Please design the crossbar at the top of a moving sensor frame. It ties two uprights together and carries two prongs with a light beam between their tips, so it must stay straight.

Datum is the bar's middle, on the frame's front face. The uprights' inner faces are 386 apart; each upright is 20 deep and has clearance holes for M4 screws 5 above and 5 below the datum, 5 behind the front face. The prongs stand on the front at 110 either side. Their feet are 26 wide and 8 high, with two M3 threads 16 apart, and the screws come from behind.

A door passes underneath, its top 17 below the datum. Above, 22 is free.

If one prong hits something, the drive pushes it back with up to 280 N. The bar moves in clean air close to open wafers. 400 machines a year, one bar each.

A straight bar of 6061, 386 long, 20 high and 10 thick, fits between the uprights and stays 7 mm above the door.

The hard case is one prong being struck, 83 mm from the nearer upright. With the ends taken as free to turn, the bending moment is 280 × 83 × 303/386 = 18 N·m. Through a 3.4 mm screw hole the section has a modulus of 277 mm³, so the stress is about 66 MPa, a quarter of the yield strength. More height or thickness would only add weight at the top of the frame.

Each end has two M4 threads, 12 deep and 10 apart, so the joint resists twisting as well as pull. The prongs' screws pass straight through from behind.

It is milled from flat bar, which gives the prongs a true face to stand on. The ends are tapped in a jig, and anodising keeps the surface clean.

The part in FreeCAD (millimetres):

```python
"""Mapper top bar."""

import FreeCAD as App
import Part
from FreeCAD import Vector

SIDES = (-1, 1)
X, Y = Vector(1, 0, 0), Vector(0, 1, 0)
PITCH = {2.5: 0.45, 3: 0.5, 4: 0.7, 5: 0.8, 6: 1, 8: 1.25, 10: 1.5}  # ISO 261 coarse
CLEAR = {3: 3.4, 4: 4.5, 5: 5.5, 6: 6.6, 8: 9}  # ISO 273 medium
DOOR_W = 380
MAPPER_X = DOOR_W / 2 + 3
BAR_T = 10
TOP_BAR_H = 20
TOP_BAR_SCREWS = (-5, 5)
FINGER_X = 110  # from the bar's middle to the middle of each prong
FINGER_SCREWS = [(s * 8, 0) for s in SIDES]


def drill(shape, points, way, d, depth):
    return shape.cut([Part.makeCylinder(d / 2, depth, p, way) for p in points])


def clear(shape, points, way, m, depth):
    return drill(shape, points, way, CLEAR[m], depth)


def tap(shape, points, way, m, depth):
    """Blind threads, drilled two pitches deeper."""
    shape = drill(shape, points, way, m, depth)
    return drill(shape, points, way, m - PITCH[m], depth + 2 * PITCH[m])


def make_mapper_top_bar():
    bar = Part.makeBox(2 * MAPPER_X, BAR_T, TOP_BAR_H, Vector(-MAPPER_X, 0, -TOP_BAR_H / 2))
    for s in SIDES:
        bar = tap(bar, [Vector(s * MAPPER_X, BAR_T / 2, z) for z in TOP_BAR_SCREWS], X * -s, 4, 12)
    finger_points = [Vector(s * (FINGER_X + x), 0, z) for s in SIDES for x, z in FINGER_SCREWS]
    return clear(bar, finger_points, Y, 3, BAR_T)


result = make_mapper_top_bar()
Part.show(result)
```
